This overlay is the face of a pump's control panel: it marks and covers six keys, frames the screen, and is wiped with 70% ethanol. It sticks to a clear 0.2 mm film on a flat 143 x 86 mm panel, and from the middle of that flat the screen's centre lies 10.5 mm to the left, showing 70 x 52 mm of a 74 x 57 mm glass, while the keys stand in columns 55 mm left and 34 mm right, at heights of +11, -4 and -19 mm. The key plungers are 3.5 mm across, rise 0.3 mm above the film and travel 0.25 mm, in openings of 13 x 46 mm that the film leaves round each column; a 10 mm hexagon nut on an 11 mm washer sits 53.5 mm right and 4 mm down, under a 17 mm knob that comes within 0.5 mm of the film when pushed, and 2,000 overlays are used yearly.

The keys must move under a sheet that stays closed, so I use one 0.28 mm polyester film, embossed warm over a tool and then cut out. PET bends easily at this thickness and takes ethanol.

Each key is a raised pad, 8.5 mm square on top. The plungers stand 0.3 mm above the glued face, and a flat film would rest on them and preload the switches. A rise of 0.4 mm leaves 0.1 mm free, so a key gives after 0.35 mm in all. The pads' sides slope at 45 degrees and their corners are rounded, which lets the film form easily and a cloth pass over.

The sheet is 132 x 72 mm with 5 mm corners. Its 70 x 52 mm window hides the edge of the glass and leaves 3 mm of glued land beside each key opening. A 13 mm hole clears the nut and disappears under the knob, which still has 0.22 mm over the film when pushed.

CAD program (FreeCAD, mm):

```python
"""Key overlay, seen from the front: x runs right and y up, with the middle of the panel's flat at (0, 44); the glued face is z = 0."""

import FreeCAD as App
import Part
from FreeCAD import Vector

OVERLAY = (132, 72)
OVERLAY_R = 5
FILM = 0.28
PANEL_MID = 44
SCREEN = (70, 52)
SCREEN_AT = (-10.5, PANEL_MID)
KEY, KEY_R, KEY_RISE = 8.5, 1.5, 0.4
KEY_MID, KEY_PITCH, KEY_OUT = 40, 15, 44.5
KEYS = [(SCREEN_AT[0] + s * KEY_OUT, KEY_MID + k * KEY_PITCH) for s in (-1, 1) for k in (1, 0, -1)]
KNOB_AT = (53.5, KEY_MID)
NUT_ROOM = 13


def rounded_plate(size, radius, at, bottom, top):
    corner = Vector(at[0] - size[0] / 2, at[1] - size[1] / 2, bottom)
    plate = Part.makeBox(size[0], size[1], top - bottom, corner)
    uprights = [e for e in plate.Edges if e.BoundBox.ZLength > (top - bottom) / 2]
    return plate.makeFillet(radius, uprights)


def overlay_blank():
    blank = rounded_plate(OVERLAY, OVERLAY_R, (0, PANEL_MID), 0, FILM)
    window = rounded_plate(SCREEN, 1, SCREEN_AT, -1, FILM + 1)  # the clear film under it closes the window
    knob = Part.makeCylinder(NUT_ROOM / 2, FILM + 2, Vector(KNOB_AT[0], KNOB_AT[1], -1))
    return blank.cut([window, knob])


def key_pads(foot, root):
    # the slopes start at foot; the straight root goes on below them
    side = KEY + 2 * KEY_RISE
    top = foot + KEY_RISE
    pads = []
    for at in KEYS:
        pad = rounded_plate((side, side), KEY_R + KEY_RISE, at, foot - root, top)
        rim = [e for e in pad.Edges if abs(e.CenterOfMass.z - top) < 1e-4]
        pads.append(pad.makeChamfer(KEY_RISE, rim))
    return pads


overlay = overlay_blank().fuse(key_pads(FILM, FILM / 2)).removeSplitter()
overlay = overlay.cut(key_pads(0, 1)).removeSplitter()

result = overlay
Part.show(result)
```
